Across the top of a tool trolley's front and back, a rail joins two posts 508 mm apart; one design should suit both places, 6,000 a year. Measure from its top edge, outside face and mid-length. The opening below begins 51 mm down. Two cross tubes under the worktop rest on the rail at ±92 mm and can bring 200 N onto one point. At the back, a wire panel's fixing strip is held by 3.2 mm blind rivets 46 mm down, on a plane 18 mm behind the outside face, at 0, ±109 and ±218 mm. At the front, 8 mm rubber stops sit under the rail, centred 12 mm behind the face at ±90 mm, and take a 35 N push upward. Shutter parts occupy everything more than 25 mm behind the face.

A lipped channel answers both positions: its underside seats the rubber stops and its lip takes the rivets.

The worst load is 200 N at one cross tube: 200 x 162 x 346/508 = 22,100 N·mm. The 51 mm upright wall alone, 0.76 mm thick, has a modulus of 329 mm³ and sees 67 MPa. That wall is strong enough in DC01, laser cut, folded and coated with the body. How far the thin top flange gives under a tube is to be tested.

Both flanges are 18 mm deep, which puts the lip on the strip's plane and leaves 7 mm to the shutter parts. The lip turns up 10 mm from the lower flange, stiffening the edge above the opening. Its five 3.5 mm holes sit 5 mm up, at half its height. Powder coating about 0.07 mm thick leaves 3.36 mm for a 3.2 mm rivet; holes cut at 3.3 mm would shrink to 3.16 mm, too tight for it.

At the front those holes stay empty; that costs less than keeping a second part.

The part in FreeCAD (millimetres):

```python
"""Top rail. Its underside lies on z = 0 and its top edge, the brief's datum, at z = 51; y runs inward from the outside face."""

import FreeCAD as App
import Part
from FreeCAD import Vector

THIN = 0.76
HEIGHT = 800
TOP_H = 22
TOP_LAP = 2
TOP_Z = HEIGHT - TOP_H + TOP_LAP
WINDOW_X = 254
HEADER_Z = 729
RAIL_DEPTH = 18
RAIL_LIP = 10
UPRIGHT_PITCH = 21.8
STRIP_INSET = 5
RIVETS_X = [5 * n * UPRIGHT_PITCH for n in range(-2, 3)]  # each midway between two wires
RIVET_HOLE = 3.5  # 3.36 once powder coated, for a 3.2 rivet

HIGH_H = TOP_Z - HEADER_Z
rivet_z = STRIP_INSET


def round_bends(box, radius):
    """Round the long edges of the box, all but the upper inward one."""
    middle = box.BoundBox.Center
    bends = [
        e
        for e in box.Edges
        if e.BoundBox.XLength > WINDOW_X
        and (e.CenterOfMass.y < middle.y or e.CenterOfMass.z < middle.z)
    ]
    return box.makeFillet(radius, bends)


inside = round_bends(
    Part.makeBox(
        2 * WINDOW_X, RAIL_DEPTH - 2 * THIN, HIGH_H - 2 * THIN, Vector(-WINDOW_X, THIN, THIN)
    ),
    THIN,
)
opening = Part.makeBox(
    2 * WINDOW_X,
    2 * THIN,
    HIGH_H - THIN - RAIL_LIP,
    Vector(-WINDOW_X, RAIL_DEPTH - 2 * THIN, RAIL_LIP),
)
rivet_holes = [
    Part.makeCylinder(RIVET_HOLE / 2, 2 * THIN, Vector(x, RAIL_DEPTH, rivet_z), Vector(0, -1, 0))
    for x in RIVETS_X
]

result = round_bends(
    Part.makeBox(2 * WINDOW_X, RAIL_DEPTH, HIGH_H, Vector(-WINDOW_X, 0, 0)), 2 * THIN
)
for tool in [inside, opening] + rivet_holes:
    result = result.cut(tool)
result = result.removeSplitter()

Part.show(result)
```
